Inside a delivery robot, a laser scanner looks out through a slot in the front shell. Behind it lie a computer and cables; above it hang the drive and lock of a cargo door. This cover separates them and keeps spilled drinks off the electronics.

Datum: the flange it stands on; x across, y forward from the robot's middle.
- Scanner at (0, 160), 77 square, its top 27.0 above the datum. It must see at least 220 degrees.
- Lowest parts above: a motor about x = 26, 31.2 up, which ends at y = 81; a shaft end at (-125, 140), 32.6 up; and a lock at (-9, 100), 33 up, which ends at y = 113.
- Cables come up through a 38 mm hole at (0, 50).
- Threaded M4 points at (±58, 80) and (0, 86).
- The outer shell's inside is at x = ±216 at y = 20. Ahead of that it curves in, to ±209.5 at y = 150 and to y = 246 on the centre line.
- Drips from above must run to the front or sides, where a pan catches them.
- 3,000 a year.

Height is the tight point: the shaft end is only 5.6 mm higher than the scanner's top. A 2.5 mm roof with its underside at 29 leaves 2 mm below and about 1.1 above.

The back wall is a shallow V. It runs straight across at y = 100 for 100 mm, then sweeps back at 25 degrees on each side. That opens the scanner's view to about 240 degrees and leaves the cable hole behind the wall.

A kerb 5 high and 1.8 thick runs along the roof, 26 ahead of the back wall, and turns liquid forward and outward. There it passes in front of the lock. But what lands behind the kerb, as drips from the front of the lock do, would run back over the wall onto the cables. So a self-adhesive closed-cell foam strip, 5 wide and 3 thick, is stuck along the whole back edge of the roof. The lock squeezes it to a little over half its height, and the channel between strip and kerb drains at the sides.

The strip can't help with the rear 11 mm of the lock, which hang behind the wall and would drip straight onto what lies there. Nor can it help with the motor's shaft hole and the slots for cable ties, which open through the floor plate above, behind the wall too. A ring of foam round the bolt's hole would only send liquid on to those. So the floor plate's designer is asked for a length of the same strip across the top of the plate, from edge to edge, at y = 111 to 116. It keeps what runs over the plate ahead of all these holes, where it drops in front of the kerb. The door's link passes 6.8 above the plate, and so 3.8 above the strip.

It is moulded in dark ABS. The wall leans 2 degrees so that the core draws straight down, and the sprue enters at a small pip in the kerb. Three feet behind the wall take the M4 screws.

The part in build123d (millimetres):

```python
"""Lidar hood. The kerb on its roof turns drips that land ahead of it to the front and the sides, where they fall into the pan.
A foam strip, 5 wide and 3 thick, is stuck along the roof's back edge after moulding and holds back what lands behind the kerb; it isn't drawn here.
Heights count from the floor under the robot; the flange that the hood stands on is at z = 209.04."""

import math
from build123d import *

PLATE = 3.04
CLEAR = {3: 3.4, 4: 4.5, 5: 5.5, 6: 6.6}  # ISO 273 medium
EDGE_DRAFT = 0.6
DECK_Z = 194
DECK_TOP = DECK_Z + PLATE
DECK_PLAN = (208, -235, 241, 136, 112)
HOOD_Z, HOOD_WALL, HOOD_BACK, HOOD_SCREWS = 238, 2.5, [(50, 100), (230, 16)], [(-58, 80), (0, 86), (58, 80)]
HOOD_FOOT, HOOD_KERB = (30, 16), (26, 1.8, 5)  # the kerb on its roof: how far ahead of the back wall, thickness, height
HOOD_GATE, HOOD_GATE_D = (0, HOOD_BACK[0][1] + HOOD_KERB[0] + HOOD_KERB[1] / 2), 3.6  # a pip in the kerb takes the sprue
PAN_TOP = DECK_TOP + 12


def slope(angle):
    return math.tan(math.radians(angle))


def level(z):
    return Plane.XY.offset(z)


def drill(plane, points, diameter, depth):
    """Holes from a plane, along its normal (against it if depth is negative)."""
    with BuildSketch(plane) as pattern:
        with Locations(*points):
            Circle(diameter / 2)
    extrude(pattern.sketch, amount=depth, dir=plane.z_dir, mode=Mode.SUBTRACT)


def cone(start, way, diameter, length, draft):
    """A round boss or core pin that widens from its start by the draft."""
    return Solid.make_cone(diameter / 2, diameter / 2 + length * slope(draft), length, Plane(start, z_dir=way))


def tapered(plane, size, radius, length, draft, centre=(0, 0)):
    """A rounded rectangle drawn along a plane's normal, widening by the draft."""
    grow = abs(length) * slope(draft)
    with BuildPart() as block:
        for offset_by, more in ((0, 0), (length, grow)):
            with BuildSketch(plane.offset(offset_by)):
                with Locations(centre):
                    RectangleRounded(size[0] + 2 * more, size[1] + 2 * more, radius + more)
        loft(ruled=True)
    return block.part


def ahead_of_wall(*sections):
    """What lies in front of the hood's V-shaped back wall; sections: a height, and how far forward the wall is shifted there."""
    with BuildPart() as room:
        for z, shift in sections:
            with BuildSketch(level(z)):
                right = [(x, y + shift) for x, y in HOOD_BACK] + [(HOOD_BACK[-1][0], 300)]
                Polygon(*right, *[(-x, y) for x, y in right[::-1]], align=None)
        loft(ruled=True)
    return room.part


def hood_room(depth):
    """The room under the hood's roof, grown by depth."""
    return ahead_of_wall(*[(z, (z - PAN_TOP) * slope(2) - 1.1 * depth) for z in (PAN_TOP - 1, HOOD_Z + depth)])


def hood_limit():
    half, back, front, _, radius = DECK_PLAN
    return tapered(level(PAN_TOP), (2 * half + 4, front - back + 4), radius, 60, -EDGE_DRAFT, (0, (front + back) / 2))


def hood_feet(thickness):
    length, width = HOOD_FOOT
    with BuildSketch(level(PAN_TOP)) as feet:
        with Locations(*[(x, y + length / 2) for x, y in HOOD_SCREWS]):
            SlotCenterToCenter(length, width, rotation=90)
    extrude(feet.sketch, amount=thickness)


(ahead, thick, high), roof = HOOD_KERB, HOOD_Z + HOOD_WALL
lean = high * slope(2)
with BuildPart() as hood:
    add(hood_room(HOOD_WALL))
    add(ahead_of_wall((roof, ahead), (roof + high, ahead + lean)) - ahead_of_wall((roof, ahead + thick), (roof + high, ahead + thick - lean)))
    add(cone((*HOOD_GATE, roof + high), (0, 0, -1), HOOD_GATE_D, high, 2))
    add(hood_limit(), mode=Mode.INTERSECT)
    hood_feet(HOOD_WALL)
    add(hood_room(0), mode=Mode.SUBTRACT)
    drill(level(PAN_TOP), HOOD_SCREWS, CLEAR[4], HOOD_WALL)

result = hood.part
```
